- Needed: 1,200 a year, four per vehicle.
- Job: spreads the load of one wheel's fixed axle into a thin welded hull. It lies on the inner face of the hull's 2 mm steel side.
- Datum: axle centre.
- Hull around it: floor 38 below; a cross wall 63 to one side; an end wall 63 to the other, upright to 55 above the axle at the front wheels and only to 30 at the rear.
- Axle clamp: a block 98 wide and 62 high against the inboard face, with a round pilot 32 across and 3 long, and four M8 screws on 80 x 44 (width x height).
- Worst load: 1,295 N upward at the wheel, 107 mm outboard of the clamp's face, with 1,295 N sideways at the ground, 190 below the axle. Drive torque 120 N m.
- The clamp must come off from inside the hull.

The two wheel forces add up to 1,295 x (107 + 190) mm = 385 N m at the clamp's face. Taken over the 44 mm between the screw rows, that is about 4.4 kN in each of two screws. A 2 mm side can't hold such threads, so the doubler is 10 mm S235, tapped M8 right through. The clamp then unscrews from inside, with no nuts to hold.

The plate is laser-cut, then drilled and tapped in a jig. It keeps a lobe of metal round each screw and is cut away between them to save weight.

Two arms, 14 mm high, reach 63 mm each way to the cross wall and the end wall. Their top edge is 29 above the axle, about where the rear end wall starts to slope. Two legs, 18 wide, stand on the floor. Welded at all these ends, the plate passes the moment into three walls and the floor and doesn't leave it to the side sheet alone.

The middle hole is 32.4, which takes the 32 mm pilot with a little play.

The part in CadQuery (millimetres):

```python
"""Axle doubler. A lobe round each bolt; its arms reach crossmember and end wall, and its legs the floor."""

import cadquery as cq

WHEELBASE = 630
TYRE_D = 380
AXLE_X, AXLE_Z = WHEELBASE / 2, TYRE_D / 2
SHEET = 2
PLATE = 10
HULL_LOW = 150
FLOOR_Z = HULL_LOW + SHEET
BULKHEAD_X = 252
MOUNT = (98, 62)
MOUNT_BOLTS = (80, 44)
PILOT_D = 32

doubler = (
    cq.Workplane("XY")
    .box(*MOUNT, PLATE, centered=(True, True, False))
    .edges("|Z")
    .fillet((MOUNT[0] - MOUNT_BOLTS[0]) / 2)
    .pushPoints([(0, -MOUNT[1] / 2 - 19), (0, MOUNT[1] / 2 + 19)])
    .circle(28)
    .cutBlind(PLATE)
    .pushPoints([(-MOUNT[0] / 2, 0), (MOUNT[0] / 2, 0)])
    .slot2D(48, 20)
    .cutBlind(PLATE)
    .pushPoints([(0, MOUNT_BOLTS[1] / 2)])
    .rect(2 * (AXLE_X - BULKHEAD_X), 14)
    .extrude(PLATE)
    .pushPoints([(s * MOUNT_BOLTS[0] / 2, FLOOR_Z - AXLE_Z + 16 / 2) for s in (-1, 1)])
    .rect(18, 16)
    .extrude(PLATE)
    .pushPoints([(0, 0)])
    .circle((PILOT_D + 0.4) / 2)
    .cutBlind(PLATE)
    .rarray(*MOUNT_BOLTS, 2, 2)
    .circle(8 / 2)  # M8
    .cutBlind(PLATE)
)

result = doubler
```
